Ten of these free wheels guide and carry a small robot's two link tracks, so 20,000 are needed a year. Each turns on a 5 x 19 x 6 mm ball bearing whose outer face lies 5 mm outboard of the track's centreline, and an 8.5 mm spacer reaches the bearing's inner ring from the inboard side. The axle stands 18.5 mm above the track's flat inner face, and the wheel runs between two rows of guide horns, 5 mm tall, 11.8 mm apart at their roots; expect 31 N on one wheel at about 180 rpm, and 69 N if the track jams, indoors.

The axle's height fixes the diameter at 37 mm. A width of 11 mm leaves 0.4 mm to the horns on either side, and centres the wheel on the track with its bearing 0.5 mm below the outer face.

20,000 a year pay for a mould, and ABS holds its size well enough for a bearing seat. The seat is 18.9 mm at its floor, a light press on the 19 mm ring. An 18.7 mm bead at the mouth snaps over the ring, and a 17.2 mm shoulder stops it on the outer ring only. To eject the bead, the mould's pocket plate draws off first, so that the hub can swell.

Solid plastic would sink, so six pockets leave walls of about 2 mm at rim, back and bearing seat, and 3 mm at the hub behind the shoulder, joined by 1.8 mm spokes. They have 1 degree of draft and rounded floors. The closed back has a 9.5 mm bore, 0.5 mm clear of the spacer all round.

The part in CadQuery (millimetres):

```python
"""Wheel. The outer face lies on z = 0. The bearing goes in from there, and the back is closed round the spacer."""

from math import radians, tan
import cadquery as cq

WHEEL_D, WHEEL_W = 37, 11
BEARING_D = 19
BEARING_W = 6
SEAT_D, BEAD_D, BEARING_SUNK = BEARING_D - 0.1, BEARING_D - 0.3, 0.5  # moulded to size; the bearing is pressed in past a bead
SEAT_DRAFT = 0.5
SHOULDER_D, WHEEL_BORE = 17.2, 9.5  # the shoulder bears on the outer ring only, and the spacer passes through the back
WHEEL_HUB_D, RIM_BORE = 23, 32.8
POCKETS, SPOKE_W, POCKET_R, WHEEL_BACK = 6, 1.8, 2, 2
POCKET_FLOOR_R = 1
DRAFT = 1
EDGE_BREAK = 0.3

lean = tan(radians(DRAFT))
rim, hub, seat, bead, shoulder, bore = (d / 2 for d in (WHEEL_D, WHEEL_HUB_D, SEAT_D, BEAD_D, SHOULDER_D, WHEEL_BORE))
floor, back, mouth = -BEARING_SUNK - BEARING_W, WHEEL_BACK - WHEEL_W, seat + BEARING_W * tan(radians(SEAT_DRAFT))

wheel = (
    cq.Workplane("XZ")
    .polyline([
        (bead + EDGE_BREAK, 0), (bead, -EDGE_BREAK), (bead, -BEARING_SUNK), (mouth, bead - mouth - BEARING_SUNK), (seat, floor), (shoulder, floor),
        (shoulder - lean * (floor - back), back), (bore, back), (bore - lean * WHEEL_BACK, -WHEEL_W),
        (rim - lean * WHEEL_W / 2, -WHEEL_W), (rim, -WHEEL_W / 2), (rim - lean * WHEEL_W / 2, 0),
    ])
    .close()
    .revolve(360, (0, 0, 0), (0, 1, 0))
)
wheel = wheel.faces("<Z or >Z").edges(cq.selectors.RadiusNthSelector(-1)).fillet(0.5)
wheel = (
    wheel.edges("%CIRCLE")
    .filter(lambda e: abs(e.Center().z - back) < 0.01 and bore + 1 < e.radius() < shoulder)
    .fillet(0.5)
)

pockets = (
    cq.Sketch()
    .circle(RIM_BORE / 2)
    .circle(hub, mode="s")
    .parray(RIM_BORE / 4, 0, 360, POCKETS)
    .rect(RIM_BORE / 2 + 1, SPOKE_W, mode="s")
    .reset()
    .vertices()
    .fillet(POCKET_R)
    .reset()
)
cutter = (
    cq.Workplane("XY")
    .placeSketch(pockets)
    .extrude(back, taper=DRAFT)
    .faces("<Z")
    .edges()
    .fillet(POCKET_FLOOR_R)
)

result = wheel.cut(cutter)
```
